Three joints of a robot arm's levelling rods need a fixed pin each, 600 a year in all. The pin stands in an aluminium plate 14 mm thick with a 10 mm bore, and nothing may stick out behind the plate. In front, the rod turns on a ball bearing, 10 × 26 × 8 mm, whose inner ring starts 4 mm from the plate's face. The rod's own face is 2 mm from the plate, and the lip round its bearing has a 23 mm bore. The inner ring must be clamped from the front by a washer 13 mm across and an M4 screw. The rod pulls with up to about 140 N, swinging slowly to and fro. Carton dust is kept out by a cap.

The load is small: 140 N at 8 mm from the plate gives 1.1 N m, or about 11 MPa in a 10 mm shank. C45 without hardening is enough, because the bearing's balls do the turning and nothing runs on the pin.

The rear end is 10.04 mm and 14 mm long. It presses into the plate with 0.04 mm of interference and ends flush behind. A collar 13 mm across and 4 mm long stops on the plate and sets the bearing's distance. Of the bearing it touches only the inner ring, and the rod's lip turns free round it.

The front shank is 9.99 mm, so the bearing slides on by hand. It is 7 mm long, 1 mm shorter than the bearing. The washer therefore always presses on the ring and never on the pin's end, whatever the tolerances. The M4 thread goes 8.5 mm deep. Every surface is round, so the pin is turned from bar, then blackened.

The part in build123d (millimetres):

```python
"""Rod pin. The collar bears on z = 0."""

import math
from build123d import *

SLIP = 0.01
PRESS = 0.04
LEAD = 0.5
DRAW = 1  # a shank ends this far short of its stack, so that the end screw clamps at any tolerance
PITCH = {2.5: 0.45, 3: 0.5, 4: 0.7, 5: 0.8, 6: 1, 8: 1.25}
TAP_DRILL = {2.5: 2.05, 3: 2.5, 4: 3.3, 5: 4.2, 6: 5, 8: 6.8}
SHOE_T = 14
ROD_GAP = 2
ROD_LIP = 2
PIN_D = 10
PIN_COLLAR = 13
B6000 = (10, 26, 8)


def closed(edges):
    face = Face(Wire(edges))
    return face if face.normal_at().Z > 0 else -face


def rounded(*corners, bevel=False):
    """A polygon of (x, y) or (x, y, radius); with bevel the third value is a chamfer."""
    points, turns = [Vector(c[0], c[1]) for c in corners], []
    for k, (p, c) in enumerate(zip(points, corners)):
        r, u, v = c[2] if len(c) > 2 else 0, (points[k - 1] - p).normalized(), (points[(k + 1) % len(points)] - p).normalized()
        half = math.acos(max(-1, min(1, u.dot(v)))) / 2
        run = r if bevel or not r else r / math.tan(half)
        turns.append((p + u * run, p + (u + v).normalized() * (r / math.sin(half) - r) if r else p, p + v * run))
    edges = []
    for (a, m, b), after in zip(turns, turns[1:] + turns[:1]):
        if (a - b).length > 1e-6:
            edges.append(Edge.make_line(a, b) if bevel else Edge.make_three_point_arc(a, m, b))
        if (b - after[0]).length > 1e-6:
            edges.append(Edge.make_line(b, after[0]))
    return closed(edges)


def lathe(*corners):
    """A half section of (diameter, z) or (diameter, z, chamfer), to revolve about Z."""
    return Plane.XZ * rounded(*((c[0] / 2, *c[1:]) for c in corners), bevel=True)


def bit(*steps):
    """The room of a hole, from (diameter, depth) steps below z = 0."""
    return Solid.revolve(lathe((0, 0), *((d, -z) for d, z in steps), (0, -steps[-1][1])), 360, Axis.Z)


def tapped(m, depth):
    return bit((m, 0), (m, depth), (TAP_DRILL[m], depth), (TAP_DRILL[m], depth + 2 * PITCH[m]))


def holes(room, *places):
    with Locations(*places):
        add(room, mode=Mode.SUBTRACT)


collar = ROD_GAP + ROD_LIP
end = collar + B6000[2] - DRAW
with BuildPart() as pin:
    revolve(lathe((0, -SHOE_T), (PIN_D + PRESS, -SHOE_T, LEAD), (PIN_D + PRESS, 0), (PIN_COLLAR, 0), (PIN_COLLAR, collar), (PIN_D - SLIP, collar), (PIN_D - SLIP, end, LEAD), (0, end)))
    holes(tapped(4, 8.5), Pos(0, 0, end))

result = pin.part
```
